- Covers the axle nut in the middle of a robotic mower's drive wheel, and is part of its look.
- Datum: the wheel's outer face, outward positive, mm.
- It closes a Ø58 hole in the face, whose wall is 2 thick. The shaft end stands at +2 in the middle.
- A decorative ring on the face, Ø64 inside, surrounds it.
- The mower's body ends at +11; the cap must not stick out past that.
- It stays on through knocks against kerbs and plants, and comes off when the wheel is changed.
- Full sun, rain, a garden hose.
- Needed: 40,000 a year.

A cap that is seldom removed needs no screws; it snaps into the 58 mm hole. Four lengths of bead behind the 2 mm wall stand 0.45 mm beyond the hole's edge, and press the cap's own wall in by as much as they pass. That wall is about 3 mm thick and bends over the 10 mm up to the top, so it strains by some 1.5 × 3 × 0.45 / 10² = 2 %, which ASA stands. ASA also keeps its colour in the sun.

The bead's front slopes to lead it in. If it ran all round the unslit collar, that would take roughly 1 kN to shrink by 0.45 mm, too much for a hand even in fitting; so there are only four lengths of 8 mm, evenly spaced. A square back would lock behind the wall, and the cap would not come off for a wheel change; so the backs slope at 45°. The rim lies flat on the face, with no room for a blade, so its edge has a notch 8 mm wide, 2 mm high and 1.5 mm deep, over one of the lengths. A 5.5 mm screwdriver goes into it aslant over the decorative ring, and lifts the cap when it is twisted. Sloped backs give up some of the hold against knocks: with a friction of 0.3, the cap still takes about 2.5 times as much force to pull off as to push in over the bead's 20° front. Both forces must be tried on the first caps, the push by hand and the hold against a kerb. Prising may still leave a mark.

The rim is 61.2 mm across. It covers the hole, at the notch by only 0.1 mm, and clears the decorative ring by 1.4 mm all round. The top stands 10.6 mm out, inside the 11 mm allowed, and the hollow leaves more than 6 mm over the shaft end. The top is 2 mm thick, and the collar thins to 1.1 mm at its tip so that it flexes. The mould parts at the rim, and two jaws free the bead and the notch. They draw along the notch, so that no end of a length hooks in them.

The part in OpenSCAD (millimetres):

```openscad
// Hub cap.

$fn = 192;

CAP_SEAT = 58;

FACE_WALL = 2;
BEAD_L = 8;            // each length of the bead
NOTCH = [8, 2, 1.5];   // width, height and depth of the notch for a screwdriver

seat = CAP_SEAT / 2;

// The arc of radius r that rounds the corner p between a and b.
function bend(a, p, b, r, steps = 16) =
    let (
        u = (a - p) / norm(a - p),
        v = (b - p) / norm(b - p),
        half = acos(u * v) / 2,
        centre = p + (u + v) / norm(u + v) * r / sin(half),
        start = p + u * r / tan(half) - centre,
        from = atan2(start[1], start[0]),
        turn = sign(v[0] * u[1] - v[1] * u[0]) * (180 - 2 * half)
    )
    [for (i = [0:steps]) centre + r * [cos(from + turn * i / steps), sin(from + turn * i / steps)]];

function xy(c) = [c[0], c[1]];

// A closed outline through corners [x, y] or [x, y, radius].
function outline(corners) =
    let (n = len(corners))
    [for (k = [0:n - 1])
        each len(corners[k]) > 2
            ? bend(xy(corners[(k + n - 1) % n]), xy(corners[k]), xy(corners[(k + 1) % n]), corners[k][2])
            : [corners[k]]];

// A body of revolution about z through [r, z] or [r, z, corner radius].
module turned(points) {
    rotate_extrude()
        polygon(outline(points));
}

// A block astride the x axis.
module block(x0, x1, width, z0, z1) {
    translate([x0, -width / 2, z0])
        cube([x1 - x0, width, z1 - z0]);
}

module bead() {
    intersection() {
        turned([
            [seat - 0.2, 0.2 - FACE_WALL],
            [seat + 0.45, -FACE_WALL - 0.45],
            [seat - 0.2, -FACE_WALL - 2.25]
        ]);  // its 45° back meets the hole's edge
        block(seat - 5, seat + 5, BEAD_L, -5, 0);
    }
}

module cap() {
    wide = NOTCH[0];
    high = NOTCH[1];
    deep = NOTCH[2];

    difference() {
        union() {
            turned([
                [0, 10.6], [28, 10, 2], [30.58, 0.9], [30.6, 0],
                [seat - 0.1, 0], [seat - 0.1, -4.2],
                [seat - 0.5, -5], [seat - 1.6, -5],
                [seat - 1.8, 0], [26.2, 8, 0.8], [0, 8.6]
            ]);
            for (angle = [0:90:270])
                rotate([0, 0, angle])
                    bead();
        }
        block(30.6 - deep, 32, wide, -1, high);
    }
}

cap();
```
